Owners screw the video antenna on and off by hand, and it is the first thing to hit the ground when the craft lands tail first. Design the holder for its socket.

Datum: the underside of the roof plate, midway between two tail posts 19.4 mm apart; x toward the rear, z up. The posts are 5.3 mm across and knurled for their top 4.5 mm, then 4.5 mm. You may use their top 10 mm.

The socket has a 6.35 mm threaded barrel and, at its inner end, a hexagon 8 mm across flats and 2 mm thick. A 1.8 mm nut goes on from outside. The outer clamping face is centred at x 11.5, z -6, and the antenna points backward, 30° above horizontal. It is 94 mm long and weighs 9 g. The socket must not turn with it.

Two 4 mm battery leads drop between the posts at x -0.4, 3.2 to 3.4 mm either side of centre. Stay above z -19. 5,000 a year.

The antenna is a 94 mm lever, so a rigid holder would pass a tail-first landing straight into the socket. TPU gives way and returns, and at this volume it is injection moulded.

A wall 15 mm wide stands square to the antenna's axis. It is 5 mm thick: 3 mm for the socket and nut to clamp, and behind that a pocket 2 mm deep in the shape of the 8 mm hexagon. The pocket stops the socket turning when the antenna is screwed on. The barrel passes through a 6.5 mm hole.

Thin cheeks, 1.8 mm thick, join the wall to two sleeves 8.5 mm tall. Their 5.0 mm bores stretch over the posts' knurls and hold without screws. Between the cheeks the space stays open for the battery leads and the socket's cable.

The barrel's hole is the only one through the wall. Nothing would use a second, and a 2.2 mm hole drilled below the socket after moulding would add an operation to each of 5,000 parts a year. Were it wanted, a pin beside the barrel hole's core would mould it, as the two holes would be parallel.

The part in OpenSCAD (millimetres):

```openscad
// Antenna mount. x points forward, and the brief's datum lies at x -86.5; z = 0 is the underside of the roof plate, called the top plate below.

$fn = 96;
eps = 0.01;

SIDES = [1, -1];
PLATE_T = 3;
BOTTOM_Z = 3;  // the bottom plate's underside, above the ground
DECK_Z = BOTTOM_Z + PLATE_T;
LONG_STANDOFF = 25;
ROOF_Z = DECK_Z + LONG_STANDOFF;
TAIL_POST = [-86.5, 9.7];
HIGH_SLEEVE_D = 7.6;
HIGH_SLEEVE_H = 8.5;
SLEEVE_BORE = 5;
ANTENNA_ANGLE = 30;
SMA_X = -98;
SMA_Z = 25;
SMA_WALL = 3;
SMA_HOLE = 6.5;
SMA_MOUNT_H = 14.5;
SMA_MOUNT_W = 15;
SMA_FLATS = 8;  // the socket's hexagon lies in a pocket of its size behind the wall
SMA_HEX_H = 2;

// x of the antenna mount's sloping wall at a height under the top plate.
function mount_wall(z, depth = 0) =
    SMA_X + (z + ROOF_Z - SMA_Z) * tan(ANTENNA_ANGLE) + depth / cos(ANTENNA_ANGLE);

// The socket's hole and the pocket for its hexagon; z = 0 is the wall's outer face.
module socket_seat() {
    translate([0, 0, -SMA_WALL - eps])
        cylinder(d = SMA_HOLE, h = SMA_WALL + 2 * eps);
    translate([0, 0, -SMA_WALL - SMA_HEX_H - eps])
        cylinder(r = SMA_FLATS / 2 / cos(30), h = SMA_HEX_H + eps, $fn = 6);
}

// z = 0 lies under the top plate.
module moulded_antenna_mount() {
    low = -SMA_MOUNT_H;
    thick = SMA_WALL + SMA_HEX_H;
    heel = low - thick * sin(ANTENNA_ANGLE);
    wall = [[mount_wall(0), 0], [mount_wall(low), low], [mount_wall(heel, thick), heel]];

    difference() {
        union() {
            rotate([90, 0, 0])
                linear_extrude(SMA_MOUNT_W, center = true)
                    polygon(concat(wall, [[mount_wall(0, thick), 0]]));
            for (s = SIDES) {
                translate([0, s * (SMA_MOUNT_W / 2 - 0.9), 0])
                    rotate([90, 0, 0])
                        linear_extrude(2 * 0.9, center = true)
                            polygon(concat(wall, [
                                [TAIL_POST[0] - 2, -HIGH_SLEEVE_H],
                                [TAIL_POST[0] - 2, 0]
                            ]));
                translate([TAIL_POST[0], s * TAIL_POST[1], -HIGH_SLEEVE_H])
                    cylinder(d = HIGH_SLEEVE_D, h = HIGH_SLEEVE_H);
            }
        }
        for (s = SIDES)
            translate([TAIL_POST[0], s * TAIL_POST[1], -HIGH_SLEEVE_H - eps])
                cylinder(d = SLEEVE_BORE, h = HIGH_SLEEVE_H + 2 * eps);
        translate([SMA_X, 0, SMA_Z - ROOF_Z])
            rotate([0, ANTENNA_ANGLE - 90, 0])
                rotate(90)
                    socket_seat();
    }
}

moulded_antenna_mount();
```
